We need the small gear that lets a user shift a compass's declination disc with a flat key.

Take the face it stands on as z = 0, all in mm. Its bearing is a Ø2 hole from z = 2.9 up to the dial's surface at z = 7.3, where the piece should end about flush. Below the bearing is a Ø3.7 pocket.

The disc has 150 teeth, module 0.3, 20° pressure angle, shift −0.55, and meshes over z = 0 to 2.7. Its teeth are thinned by 0.07 for backlash. With the play taken up, the axes are 23.7 apart. The key's blade is 0.4 thick and 1 wide at the tip, growing to 0.46 and 1.4 at 0.8 from the tip.

Turning normally takes about 7 N·mm, and up to 42 to break the disc free after months. A magnetic needle is close by. Rain gets in. Yearly need: 50,000.

From the centre distance the pair has 158 teeth, which leaves 8 for the pinion. So few would be undercut: at 20° they need a shift of at least 1 − 4 × sin² 20° = 0.53. I use 0.55, which also matches the disc. The tips are trimmed by 0.04, to Ø3.25, which clears the pocket.

Brass suits the wet and does not disturb the needle. The blank is cold headed from wire, then slotted and hobbed. For that the stem must be smaller than the root circle: 1.9 against 1.98 mm, so the hob runs out freely. In its 2 mm hole it turns with 0.05 play a side.

At 42 N·mm the stem sees 16 × 42 / (π × 1.9³) = 31 MPa, which is little for brass. The cheeks beside the key's slot are weaker, and are to be tested. The gear is 2.7 high, with 0.2 end play. The stem ends at 7.2, about flush with the dial's surface, with a slot 0.5 wide and 0.8 deep for the key.

CAD program (FreeCAD, mm):

```python
"""Pinion."""

from math import acos, cos, pi, radians, sin, tan

import FreeCAD as App
import Part
from FreeCAD import Vector

MODULE = 0.3
PINION_TEETH = 8
PRESSURE_ANGLE = 20
SHIFT = 0.55
TOPPING = 0.04
ROOT_ROUND = 0.13  # least height of the round between teeth; here the base circle lies higher and sets it
GEAR_FACE = 2.7
STEM_D = 1.9
PINION_L = 7.2
KEY_SLOT = 0.5
KEY_SLOT_DEPTH = 0.8


def polar(radius, angle):
    return Vector(radius * cos(angle), radius * sin(angle), 0)


def gear(teeth, shift, backlash=0, topping=0):
    """Involute spur gear with a tooth on +X; topping shortens tips that would run to a point."""
    pitch, pressure = MODULE * teeth / 2, radians(PRESSURE_ANGLE)
    base, root, tip = pitch * cos(pressure), pitch + MODULE * (shift - 1.25), pitch + MODULE * (shift + 1) - topping
    thickness = MODULE * (pi / 2 + 2 * shift * tan(pressure)) - backlash
    half = thickness / (2 * pitch) + tan(pressure) - pressure
    foot = max(root + ROOT_ROUND, base)
    rolls = {r: acos(min(base / r, 1)) for r in (foot, (foot + tip) / 2, tip)}
    flank = [(r, half - tan(a) + a) for r, a in rolls.items()]
    step = 2 * pi / teeth

    outline = []
    for i in range(teeth):
        turn = i * step
        rising, falling = ([polar(r, turn + side * a) for r, a in flank] for side in (-1, 1))
        outline += [
            Part.Arc(rising[0], rising[1], rising[2]).toShape(),
            Part.Arc(rising[2], polar(tip, turn), falling[2]).toShape(),
            Part.Arc(falling[2], falling[1], falling[0]).toShape(),
            Part.Arc(falling[0], polar(root, turn + step / 2), polar(foot, turn + step - flank[0][1])).toShape(),
        ]
    return Part.Face(Part.Wire(outline))


stem = Part.makeCylinder(STEM_D / 2, PINION_L)
stem = stem.makeFillet(0.2, [e for e in stem.Edges if e.BoundBox.ZMin > PINION_L - 0.01])
key_slot = Part.makeBox(
    2 * STEM_D, KEY_SLOT, KEY_SLOT_DEPTH, Vector(-STEM_D, -KEY_SLOT / 2, PINION_L - KEY_SLOT_DEPTH)
)

pinion = gear(PINION_TEETH, SHIFT, topping=TOPPING).extrude(Vector(0, 0, GEAR_FACE))
result = pinion.fuse(stem).cut(key_slot).removeSplitter()
Part.show(result)
```
